Six supports hold the lowest equipment plate of a small research robot, its underside 39 mm above the robot's deck. Each stands on an M4 stud that rises 9 mm from the deck. On top lies a 6 mm acrylic plate, fastened by an M4 screw 14 mm long. The plates, upper supports, camera, netbook and 5 kg payload above come to about 90 N in all. Students take the stack apart often and lift the robot by it. Low mass counts, and 18,000 supports are needed a year.

Even if only four posts share the load, at 90 / 4 = 23 N each, strength doesn't size this post. Its threads and end faces do.

I turn it from 12 mm bar, which leaves 4 mm of metal around an M4 thread and gives the acrylic a broad face to rest on. Aluminium 6061-T6 holds a thread through repeated assembly better than plastic would, at about a third of steel's weight. Turning gives square ends and a true length, so six posts hold the plate flat.

Both ends are the same, so the post can't be fitted upside down. Each has full thread to a depth of 12 mm. The stud reaches 9 mm in, and the screw 14 − 6 = 8 mm, so neither bottoms. The drillings go 16 mm deep plus their points, leaving about 5 mm solid in the middle. Chamfers of 0.5 mm take off the sharp outer edges. The mouth of each thread has a 90° countersink 4.5 mm across. Left sharp, it would make stud and screw hard to start, and a burr there could keep an end face off its seat. The countersink costs only (4.5 − 3.3) / 2 = 0.6 mm of full thread at each end.

The model, in CadQuery:

```python
"""Bottom post."""

from math import radians, tan
import cadquery as cq

POST_D, POST_THREAD, POST_DRILL, POST_TAP_DRILL, POST_CHAMFER = 12, 12, 16, 3.3, 0.5
POST_POINT = POST_TAP_DRILL / 2 / tan(radians(59))
POST_SINK = 4.5  # across the 90 degree countersink at each thread's mouth
BOTTOM_POST = 39


def post_holes(length):
    """Tapped M4 from both ends, with countersunk mouths."""
    profile = [(0, 0), (POST_SINK / 2, 0), (2, POST_SINK / 2 - 2), (2, POST_THREAD), (POST_TAP_DRILL / 2, POST_THREAD), (POST_TAP_DRILL / 2, POST_DRILL), (0, POST_DRILL + POST_POINT)]
    hole = cq.Workplane("XZ").polyline(profile).close().revolve(360, (0, 0, 0), (0, 1, 0))
    return hole, hole.mirror("XY").translate((0, 0, length))


length = BOTTOM_POST

part = cq.Workplane("XY").circle(POST_D / 2).extrude(length).edges("%CIRCLE").chamfer(POST_CHAMFER)
for hole in post_holes(length):
    part = part.cut(hole)

result = part
```
